Design a small mounting plate for the cockpit of a one-seat multicopter. One sits at the pilot's right hand under the joystick, and an identical one at his left under the parachute's release handle.

Both units have a 54 mm square flange with M4 screws at (±21, ±21) mm from its centre, which is your datum. The joystick's body goes 24 mm down through the plate and is 41 mm across. The screws reach 5 mm below the flange, and nobody can hold a nut there.

Two 20 mm square aluminium tubes of the welded frame run crosswise, with facing sides 36 mm ahead of and behind the datum. They end 28 mm inboard of it and run 107 mm outboard. The flange must sit level with their tops.

The release handle may be pulled upward with 260 N. The cockpit is open to rain. 200 a year.

The plate has to sit flush between two tubes, so I make it 72 mm long to fill the gap and weld it to both. A plate laid on top could be welded too, but it would raise the controls by 4 mm.

With no room for nuts, the holes are tapped, and that sets the thickness. 4 mm gives an M4 screw nearly six turns. The pull of 260 N is only 65 N a screw. 6061-T6 suits both the thread and the weld to the aluminium frame.

A 42 mm hole passes the joystick's body with 0.5 mm all round. It leaves 7 mm of metal at the inboard edge, which ends level with the tubes. Outboard the plate stops at 32 mm, 5 mm beyond the flange.

The holes are symmetrical, so the same plate turned half round serves the other hand. It is laser-cut, then drilled and tapped, and the threads are masked when the frame is coated.

The part in build123d (millimetres):

```python
"""Console plate. Welded between two tubes of the frame; it carries the joystick on the right and the parachute's handle on the left.
The origin is on the underside, 4 mm below the centre of the flange's seat; x points outboard and z up."""

from build123d import *

SHEET_CORNER = 2
STICK_AT = (248, 80)
STICK_HOLES = 21
STICK_BORE = 42
CONSOLE_X = 220
CONSOLE_W = 60
CONSOLE_L = 72
CONSOLE_T = 4
SIDES = (1, -1)
STICK_SCREWS = [(i * STICK_HOLES, j * STICK_HOLES) for i in SIDES for j in SIDES]

with BuildPart() as plate:
    with BuildSketch():
        with Locations((CONSOLE_X - STICK_AT[0], 0)):
            RectangleRounded(CONSOLE_W, CONSOLE_L, SHEET_CORNER, align=(Align.MIN, Align.CENTER))
        Circle(STICK_BORE / 2, mode=Mode.SUBTRACT)
    extrude(amount=CONSOLE_T)
    with Locations(*STICK_SCREWS):
        Hole(2)  # M4

result = plate.part
```
